Design the inlet and outlet valves of a miniature air pump for a pipette controller, 20,000 sets a year. They must work by air pressure alone, once in each turn of a 3500 rpm motor: up to 58 times a second.

They lie in a recess 17.4 x 11.4 mm, 1.0 mm deep, with 3.2 mm corner radii. A flat head is screwed down over it. From the recess's centre, x along its length:
- Inlet: a 2.2 mm port in the head at (4, 0). Opposite it, a window in the floor leads to the pump chamber.
- Outlet: a 2.2 mm port in the floor at (-4, 0), from the chamber. Opposite it, the head has a pocket 0.9 mm deep.
- Window and pocket are each 4.6 mm in x and 5.7 mm in y, centred on their ports.
- A 1.4 mm pin stands at (2, 5.7), through the full depth.

Both air paths must be sealed from each other and from outside at 0.2 bar. With the pump idle, a pipette drains by drawing air through both valves in series, with 30 mbar at most to open them. Assembly is by hand, and a wrong way round must be impossible. The air is humid but free of liquid, at 10 to 35 °C.

Both valves and their seals are one silicone pressing, 17 x 11 x 1 mm, so the assembler lays in a single piece.

Each valve is a flap 3.2 mm wide and 5 mm long, free on three sides with a 0.7 mm gap for the air. It overlaps its 2.2 mm port by 0.5 mm at the sides. The inlet flap is flush with the sheet's top and closes on the head. The outlet flap is flush with the underside and closes on the floor. Each therefore opens only one way.

The flaps are 0.5 mm thick because draining gives them little force: even the full 30 mbar on one port is 0.003 MPa x 3.8 mm² = 0.011 N. At the sheet's full 1 mm they would be eight times as stiff.

Round each opening runs a bead 0.8 mm wide and 0.25 mm high. The head presses the 1.25 mm total into the 1.0 mm recess, a 20% squeeze, which seals each path by itself.

A notch of 1 mm radius in one long edge clears the pin. Turned round or upside down, the sheet fouls the pin by at least 0.3 mm; whether the soft silicone can still be forced in is to be tested.

CAD program (CadQuery, mm):

```python
"""Valve sheet."""

import cadquery as cq

SKIN = 0.5
PORT_X = 4
SHEET_L, SHEET_W, SHEET_T, SHEET_BEAD, FLAP_W, FLAP_L, FLAP_GAP = 17, 11, 1, 0.25, 3.2, 5, 0.7
FLAPS = [(PORT_X, SHEET_T - SKIN), (-PORT_X, 0)]
HEAD_PIN = (2, 5.7)
PIN_R = 0.7


def flap_room(x, z, height, more=0.0):
    """The opening that a flap swings into, or an outline so much outside it."""
    return (
        cq.Workplane("XY", origin=(x, 0, z))
        .rect(FLAP_W + 2 * (FLAP_GAP + more), FLAP_L + FLAP_GAP + 2 * more)
        .extrude(height)
        .edges("|Z")
        .fillet(1 + more)
    )


part = cq.Workplane("XY").rect(SHEET_L, SHEET_W).extrude(SHEET_T).edges("|Z").fillet(3)
for x in (-PORT_X, PORT_X):
    part = part.cut(flap_room(x, 0, SHEET_T))
part = part.cut(cq.Workplane("XY").center(*HEAD_PIN).circle(PIN_R + 0.3).extrude(SHEET_T))

for x, z in FLAPS:
    flap = (
        cq.Workplane("XY", origin=(x, -FLAP_GAP - 0.15, z))
        .rect(FLAP_W, FLAP_L + 1)
        .extrude(SKIN)
        .edges("|Z")
        .fillet(0.6)
    )
    # sealing bead round the flap
    bead = flap_room(x, SHEET_T, SHEET_BEAD, 1.2).cut(flap_room(x, SHEET_T, SHEET_BEAD, 0.4))
    part = part.union(flap).union(bead)

result = part
```
